- Stops a folding chair's seat from swaying fore and aft, by joining each seat rail to the channel of the rear leg beside it.
- The rail's outer face is flat, 30 mm wide and slopes down and outward, 47° below level. Its centre is the datum.
- The channel is 26 mm wide, front to back. Its mouth is 15.3 mm outboard of the datum and its floor 34.3 mm.
- Lugs inside the channel reach up to 7.7 mm below the datum and must be cleared.
- The guide leaves and re-enters the channel as the chair is folded and opened, and rubs lightly as the sitter shifts.
- The rail is weldable aluminium, coated after welding.
- 10,000 a year.

The job is to turn a sloping face into a level tongue, and one bend does it. The guide is 3 mm 5052-H32 sheet, which bends without cracking at an inside radius of one thickness and welds to the rail.

A 14 mm flat foot lies on the rail, its upper end 9 mm up the slope from the datum. The 47° bend brings the nose level, and 22 mm of straight nose carries it about 14.5 mm into the channel. That stops 4.5 mm short of the floor. Its underside passes about 2 mm above the lugs.

At 25 mm wide it has about 0.5 mm of room on each side: little sway, but no binding once coated. The nose's corners are R8, so it finds the channel by itself when the chair is opened.

The part in FreeCAD (millimetres):

```python
"""Guide. Its foot is welded on the rail; its nose enters the rear leg's channel, and keeps the seat from swaying fore and aft.

The origin is at the foot's upper end, in the middle of its width and thickness: 9 mm up the slope from the centre
of the rail's outer face, and 1.5 mm off that face. x points down the slope, and z away from the rail.
"""

import math

import FreeCAD as App
import Part
from FreeCAD import Vector

BAR_ANGLE = 43
GUIDE_W = 25
GUIDE_T = 3
GUIDE_R = 8
GUIDE_FOOT = 14
GUIDE_NOSE = 22
EXIT = 90 - BAR_ANGLE

# The bend's radii, outside and inside, and its run and rise per unit of radius
OUTER_R = 2 * GUIDE_T
INNER_R = GUIDE_T
RUN = math.sin(math.radians(EXIT))
RISE = 1 - math.cos(math.radians(EXIT))

# The same run and rise, halfway round the bend
HALF_RUN = math.sin(math.radians(EXIT / 2))
HALF_RISE = 1 - math.cos(math.radians(EXIT / 2))

bend = Vector(RUN, 0, RISE)
half_bend = Vector(HALF_RUN, 0, HALF_RISE)
nose = Vector(math.cos(math.radians(EXIT)), 0, math.sin(math.radians(EXIT))) * GUIDE_NOSE

# The profile's lower and upper lines, each from the foot's end to the nose's tip
lower_end = Vector(0, -GUIDE_W / 2, -GUIDE_T / 2)
lower_start = Vector(GUIDE_FOOT, -GUIDE_W / 2, -GUIDE_T / 2)
lower_mid = lower_start + half_bend * OUTER_R
lower_exit = lower_start + bend * OUTER_R
lower_tip = lower_exit + nose

upper_end = Vector(0, -GUIDE_W / 2, GUIDE_T / 2)
upper_start = Vector(GUIDE_FOOT, -GUIDE_W / 2, GUIDE_T / 2)
upper_mid = upper_start + half_bend * INNER_R
upper_exit = upper_start + bend * INNER_R
upper_tip = upper_exit + nose

profile = Part.Wire([
    Part.LineSegment(lower_end, lower_start).toShape(),
    Part.Arc(lower_start, lower_mid, lower_exit).toShape(),
    Part.LineSegment(lower_exit, lower_tip).toShape(),
    Part.LineSegment(lower_tip, upper_tip).toShape(),
    Part.LineSegment(upper_tip, upper_exit).toShape(),
    Part.Arc(upper_exit, upper_mid, upper_start).toShape(),
    Part.LineSegment(upper_start, upper_end).toShape(),
    Part.LineSegment(upper_end, lower_end).toShape(),
])
guide = Part.Face(profile).extrude(Vector(0, GUIDE_W, 0))

# Round the corners of the nose
tip_face = max(guide.Faces, key=lambda face: face.CenterOfMass.z)
corners = [edge for edge in tip_face.Edges if abs(edge.CenterOfMass.y) > GUIDE_W / 4]
guide = guide.makeFillet(GUIDE_R, corners)

result = guide
Part.show(result)
```
